- The operator starts an instrument by pressing this part, which passes the push to a key switch behind the front cover.
- Datum: a flat stop face on the cover's rear, square to the direction of pressing.
- From there an 18.6 mm round hole runs 5.5 mm forward to the floor of a dished recess. On the hole's axis the cover's sloping outer face is 9.6 mm forward of the datum.
- The switch's plunger is 4 mm in diameter, on the hole's axis, and ends 1 mm forward of the datum. The switch's body begins 9 mm behind the datum.
- Travel is 1 mm, at about 4 N. The switch's spring pushes the part forward against the stop face, and it must not come out at the front.
- Fully pressed, it must still stand at least 4 mm above the recess's floor, so that a finger finds it.
- Fingers and ethanol wipes touch it daily. Make 150 a year.

All the faces that matter are round and share one axis, so the button is turned from aluminium bar. Bare aluminium stands fingers and ethanol, and has no coating to wear through.

The body is 18 mm across, which leaves 0.3 mm all round in the hole, so it slides without rubbing on paint. A collar 21 mm across and 2 mm thick stays behind the cover. It laps the hole by 1.2 mm all round, and the switch's spring holds it against the stop face.

The top stands 11 mm forward of that face, 5.5 mm above the recess's floor. After the 1 mm stroke 4.5 mm is left. Its rim has a 1 mm chamfer for the fingertip.

A blind bore in the back, 4.1 mm across and 3 mm deep, takes the plunger with 0.05 mm all round for glue. The plunger's end meets the floor of the bore, so the push doesn't pass through the glue.

The part in build123d (millimetres):

```python
"""Button. z points forward from the collar's back; the cover's stop face is at z = 2."""

from build123d import *

def outline(corners):
    """A sketch from corners (x, y) or (x, y, radius)."""
    with BuildSketch(mode=Mode.PRIVATE) as sketch:
        Polygon(*[corner[:2] for corner in corners], align=None)
        for x, y, radius in (corner for corner in corners if any(corner[2:])):
            fillet(sketch.vertices().sort_by_distance((x, y))[0], radius)
    return sketch.sketch


def spin(profile, mode=Mode.ADD):
    """Revolves corners (r, z) about z."""
    revolve(Plane.XZ * outline(profile), Axis.Z, mode=mode)


profile = [(0, 3), (2.05, 3), (2.05, 0), (10.5, 0), (10.5, 2), (9, 2), (9, 12), (8, 13), (0, 13)]

with BuildPart() as part:
    spin(profile)

result = part.part
```
